- Carries the rotor of a servo motor and drives the machine: 4 N m peak, 6,000 rpm, 300 N across at 15 in front of the mounting face, 80 N along.
- Datum: mounting face, distances back.
- Output end, in front: 14 j6 × 30, 5 mm keyway, M4 thread in its end. Pulleys stop in the mounting face's plane.
- Front bearing: 15 bore, from 3 to 14, inner ring 21.4 outside. It locates the shaft both ways.
- Rotor core: 18 bore, from 27.5 to 67.5, with a 2.5 mm disc at each end. A tab 2.9 wide and 1.3 high in its bore sets the angle.
- Rear bearing: 12 bore, from 80 to 88, inner ring 17.1 outside.
- Resolver rotor: 10 bore with a 3 mm keyway, from 91 to 106, in a fixed angle to the core. It must not work loose.
- A cover closes the space at 111.
- 6,000 a year.

Everything is slid on from one end or the other, so the diameters step down both ways from a 20 mm collar between 14 and 25 mm. Its front stops the bearing and its rear the first disc. C45 bar is turned, then the seats are ground between centres so that they run true to each other.

Bearing seats are 0.01 mm over their bores, the core's seat 0.04. A groove for a 1 mm circlip holds the front bearing from the other side. Where the 14 mm end meets the 15 mm seat, the step stops the pulley.

Bending peaks in the 14.6 mm grinding groove under the front bearing's rear edge: 6.6 N m / 306 mm³ = 22 MPa, low for C45.

The core's keyway flares at its rear end to find the tab. The resolver's key slot lies in line with it, which fixes the angle between them. An M8 × 1 thread on the tail takes a nut that clamps the resolver. Medium thread locker keeps the nut from working loose. The tail ends at 110.5 mm.

The model, in OpenSCAD:

```openscad
// Shaft. z = 0 is the mounting face and z points toward the output end, so distances back are negative.

$fn = 96;
eps = 0.01;

MOUTH = 0.3;  // chamfer at the mouth of a hole
PITCH = 0.7;  // M4
DRILL_POINT = 140;
FRONT_BEARING = [15, 35, 11];  // 6202
FRONT_BEARING_Z = -3;
REAR_BEARING = [12, 28, 8];  // 6001
REAR_BEARING_Z = -80;
BEARING_GRIP = 0.01;
CIRCLIP_GROOVE_D = 14.3;
CIRCLIP_GROOVE_W = 1.1;
SHEET = 0.5;
SHEETS = 80;
STACK_Z = -27.5;  // front of the rotor core
CORE_BORE = 18;
CORE_GRIP = 0.04;
DISC_T = 2.5;
TAB_WAY_W = 3;
TAB_WAY_DEPTH = 1.4;
TAB_FLARE = 0.8;  // on each side, finds a pack's tab
TAB_FLARE_L = 3;
SHAFT_D = 14;
SHAFT_L = 30;
SHAFT_EDGE = 1;
SHOULDER_EDGE = 0.15;
END_CENTRE_D = 5;
KEYWAY_W = 5;
KEYWAY_DEPTH = 3;
KEYWAY_L = 25;
END_THREAD = 10;
COLLAR_D = 20;
NECK_D = 15;
UNDERCUT_DEPTH = 0.2;  // run-out for the grinding wheel
NUT_THREAD = 8;
THREAD_CHAMFER = 0.8;
THREAD_RELIEF_D = 6.5;
THREAD_RELIEF_W = 2.2;
TAIL_Z = -110.5;
TAIL_CENTRE_D = 3;
RESOLVER_Z = -91;
RESOLVER_ROTOR_L = 15;
RESOLVER_SEAT_D = 10;
RESOLVER_PLAY = 0.02;
KEY_B = 3;
KEY_H = 3;
KEY_L = 10;
KEY_Z = -98;
KEY_SHAFT_DEPTH = 1.8;

STACK_L = SHEET * SHEETS;
STACK_END_Z = STACK_Z - STACK_L;
FRONT_SHOULDER_Z = FRONT_BEARING_Z - FRONT_BEARING[2];
CORE_SEAT_Z = STACK_Z + DISC_T;
CORE_SEAT_END_Z = STACK_END_Z - DISC_T - 1;
NUT_Z = RESOLVER_Z - RESOLVER_ROTOR_L;
KEY_FLOOR = RESOLVER_SEAT_D / 2 - KEY_SHAFT_DEPTH;

function reversed(points) = [for (i = [len(points) - 1 : -1 : 0]) points[i]];

// A chamfered hole down from z = 0, over a smaller drilled one that ends in the drill's point.
module tapped_hole(size, thread, pitch) {
    core_r = (size - pitch) / 2;
    core_depth = thread + 2 * pitch;
    rotate_extrude()
        polygon([
            [0, 0], [size / 2 + MOUTH, 0], [size / 2, -MOUTH], [size / 2, -thread],
            [core_r, -thread], [core_r, -core_depth],
            [0, -core_depth - core_r / tan(DRILL_POINT / 2)]
        ]);
}

// The shaft's outline from the output end to the collar.
end = SHAFT_D / 2;
front_seat = (FRONT_BEARING[0] + BEARING_GRIP) / 2;
shaft_front = [
    [end - SHAFT_EDGE, SHAFT_L], [end, SHAFT_L - SHAFT_EDGE], [end, 0],
    [front_seat - SHOULDER_EDGE, 0], [front_seat, -SHOULDER_EDGE], [front_seat, FRONT_SHOULDER_Z],
    [COLLAR_D / 2 - MOUTH, FRONT_SHOULDER_Z], [COLLAR_D / 2, FRONT_SHOULDER_Z - MOUTH]
];

// The outline from the tail to the collar: thread, resolver seat, bearing seat, neck, core seat.
function seat(d, z0, z1) = [[d / 2 - MOUTH, z0], [d / 2, z0 + MOUTH], [d / 2, z1]];

thread_r = NUT_THREAD / 2;
seat_z = NUT_Z + THREAD_RELIEF_W;
shaft_rear = concat(
    [[thread_r - THREAD_CHAMFER, TAIL_Z], [thread_r, TAIL_Z + THREAD_CHAMFER], [thread_r, seat_z]],
    seat(RESOLVER_SEAT_D - RESOLVER_PLAY, seat_z, RESOLVER_Z),
    seat(REAR_BEARING[0] + BEARING_GRIP, RESOLVER_Z, REAR_BEARING_Z),
    seat(NECK_D, REAR_BEARING_Z, CORE_SEAT_END_Z),
    seat(CORE_BORE + CORE_GRIP, CORE_SEAT_END_Z, CORE_SEAT_Z),
    [[COLLAR_D / 2, CORE_SEAT_Z]]
);

// Grooves: [diameter, z, width]
FRONT_GROOVES = [
    [CIRCLIP_GROOVE_D, FRONT_BEARING_Z, CIRCLIP_GROOVE_W],
    [SHAFT_D - 2 * UNDERCUT_DEPTH, 0, CIRCLIP_GROOVE_W],
    [FRONT_BEARING[0] - 2 * UNDERCUT_DEPTH, FRONT_SHOULDER_Z, CIRCLIP_GROOVE_W]
];
REAR_GROOVES = [
    [THREAD_RELIEF_D, NUT_Z, THREAD_RELIEF_W],
    for (s = [[RESOLVER_SEAT_D, RESOLVER_Z], [REAR_BEARING[0], REAR_BEARING_Z], [CORE_BORE, CORE_SEAT_Z]])
        [s[0] - 2 * UNDERCUT_DEPTH, s[1] - CIRCLIP_GROOVE_W, CIRCLIP_GROOVE_W]
];

// Keyways: [floor, flank as (half width, z) from the round end]
KEYWAYS = [
    [SHAFT_D / 2 - KEYWAY_DEPTH, [
        [KEYWAY_W / 2, SHAFT_L - KEYWAY_L + KEYWAY_W / 2],
        [KEYWAY_W / 2, SHAFT_L + KEYWAY_W / 2]
    ]],
    [CORE_BORE / 2 - TAB_WAY_DEPTH, [
        [TAB_WAY_W / 2, STACK_Z],
        [TAB_WAY_W / 2, CORE_SEAT_END_Z + TAB_FLARE_L],
        [TAB_WAY_W / 2 + TAB_FLARE, CORE_SEAT_END_Z],
        [TAB_WAY_W / 2 + TAB_FLARE, CORE_SEAT_END_Z - eps]
    ]]
];

centre = [[0, TAIL_Z + TAIL_CENTRE_D / 2 / tan(30)], [TAIL_CENTRE_D / 2, TAIL_Z]];
end_centre = [[0, SHAFT_L - END_CENTRE_D / 2 / tan(30)], [END_CENTRE_D / 2, SHAFT_L]];

module turned_shaft() {
    rotate_extrude()
        difference() {
            polygon(concat(end_centre, shaft_front, reversed(concat(centre, shaft_rear))));
            for (g = concat(FRONT_GROOVES, REAR_GROOVES))
                translate([g[0] / 2, g[1]])
                    square([COLLAR_D, g[2]]);
        }
}

// Cuts an (x, z) outline into the -y side, from the floor outward.
module cut_from(floor_y, height) {
    translate([0, -floor_y, 0])
        rotate([90, 0, 0])
            linear_extrude(height)
                children();
}

difference() {
    turned_shaft();

    for (k = KEYWAYS) {
        flank = k[1];
        cut_from(k[0], COLLAR_D) {
            polygon(concat(flank, [for (p = reversed(flank)) [-p[0], p[1]]]));
            translate([0, flank[0][1]])
                circle(r = flank[0][0]);
        }
    }

    // in line with the core's tab, so that the resolver's angle to the magnets is always the same
    cut_from(KEY_FLOOR, KEY_H)
        hull()
            for (side = [-1, 1])
                translate([0, KEY_Z + side * (KEY_L - KEY_B) / 2])
                    circle(d = KEY_B);

    translate([0, 0, SHAFT_L])
        tapped_hole(4, END_THREAD, PITCH);
}
```
